Small end caps are wanted to keep loose 3 mm balls in a gripper's linear guide.

Looking at the end of a finger's carriage, with the ball centres at height 0: the carriage face is 12 mm wide and runs from -3.5 to +2.5 mm. One row of balls lies on each side at ±6.35 mm, half in the carriage and half in the rail. The rail's channel is 13.4 mm wide, and its ball tracks reach out to ±7.87 mm. The cap travels with the carriage and must not touch the rail.

The rows can creep until a ball nudges the cap, so the force is small but repeated at up to 120 cycles a minute. When the hand is closed, the two carriages' inner ends stand 2.6 mm apart, and each wears a cap. There are four to a hand, which makes 6,000 a year.

With 2.6 mm between two carriages, each cap gets at most 1.3 mm. I take 1 mm, which leaves 0.6 mm between them when closed. At 6,000 a year a flat part like this is blanked from strip, in 304 so that it stays clean without plating.

The outline follows the carriage and adds a pointed ear on each side that enters the rail's track. Rounded at 0.8 mm, the ears end at ±7.67 mm, 0.2 mm short of the track's bottom, and they cover the ball's centre. Their 45° slopes stay clear of the track's mouth.

Two countersunk M1.6 screws hold the plate, with heads just below its face so that they take none of the 0.6 mm. A 1 mm pin adds location. These holes are too fine for our punch, so they are drilled and countersunk in a jig.

The part in build123d (millimetres):

```python
"""Stop plate."""

from dataclasses import dataclass
from math import radians, tan
from build123d import *

UP = (0, 0, 1)
DOWN = (0, 0, -1)
RIGHT = (1, 0, 0)
BACK = (0, 1, 0)
DRILL_POINT = 140
RAIL_H = 9
RAIL_Z = 22
LEVER_BODY_Z = RAIL_Z + RAIL_H
ARM = 13.5
SHAFT_Z = 7
PIVOT_Z = LEVER_BODY_Z + SHAFT_Z
TRACK_Z = PIVOT_Z - ARM
FINGER_W = 12
CARRIAGE_Z = 21
CARRIAGE_TOP = 27
STOP_T, STOP_EAR, STOP_R = 1, 8, 0.8
STOP_SCREWS, STOP_PIN = [(2.8, 0.4), (-2.8, 0.4)], (0, -2.1)  # across, and above the track
STOP_OUTLINE_HALF = [(FINGER_W / 2, CARRIAGE_Z - TRACK_Z, STOP_R), (FINGER_W / 2, FINGER_W / 2 - STOP_EAR, STOP_R), (STOP_EAR, 0, STOP_R),
                     (STOP_EAR - (CARRIAGE_TOP - TRACK_Z), CARRIAGE_TOP - TRACK_Z, STOP_R)]


@dataclass
class Drilling:
    """A hole from its mouth inward. cbore, ream and thread are (diameter, depth); mouth is the width of the 45 degree chamfer or countersink where the plain hole, fit or thread begins; flat has no drill point."""
    at: tuple
    along: tuple
    d: float
    depth: float
    through: bool = False
    cbore: tuple = None
    ream: tuple = None
    thread: tuple = None
    mouth: float = 0
    flat: bool = False

    def outline(self):
        points, top = [(0, -1)], 0
        if self.cbore:
            top = self.cbore[1]
            points += [(self.cbore[0] / 2, -1), (self.cbore[0] / 2, top)]
        wide, length = self.ream or self.thread or (self.d, self.depth)
        if not self.cbore:
            points.append((wide / 2 + self.mouth, -1))
        points += [(wide / 2 + self.mouth, top), (wide / 2, top + self.mouth), (wide / 2, length)]
        if length < self.depth:
            points += [(self.d / 2, length), (self.d / 2, self.depth)]
        points.append((0, self.depth + (0 if self.through or self.flat else point_of(self.d))))
        return list(dict.fromkeys(points))


def point_of(d):
    return d / 2 / tan(radians(DRILL_POINT / 2))


STOP_PLATE_HOLES = {
    "screws": [Drilling((x, y, STOP_T), DOWN, 1.8, STOP_T, True, mouth=0.65) for x, y in STOP_SCREWS],
    "pin": [Drilling((*STOP_PIN, STOP_T), DOWN, 1.1, STOP_T, True)],
}


def drill(holes):
    """Cuts a table of holes from the part that is being built."""
    for group in holes.values():
        for hole in group:
            along = Vector(hole.along)
            across = Vector(BACK if along.X else RIGHT)
            plane = Plane(hole.at, x_dir=across, z_dir=across.cross(along))
            revolve(profile(hole.outline(), plane), Axis(hole.at, along), mode=Mode.SUBTRACT)


def profile(corners, plane=Plane.XY):
    """A closed sketch through corners (x, y) or (x, y, radius)."""
    with BuildSketch(plane) as sketch:
        with BuildLine():
            Polyline([c[:2] for c in corners], close=True)
        make_face()
        for c in corners:
            if len(c) > 2:
                fillet(sketch.vertices().sort_by_distance((c[0], c[1], 0))[0], c[2])
    return sketch.sketch


def both_sides(corners):
    """The right half of an outline, followed by its mirror image."""
    return corners + [(-c[0], *c[1:]) for c in reversed(corners)]


with BuildPart() as plate:
    extrude(profile(both_sides(STOP_OUTLINE_HALF)), STOP_T, dir=UP)
    drill(STOP_PLATE_HOLES)

result = plate.part
```
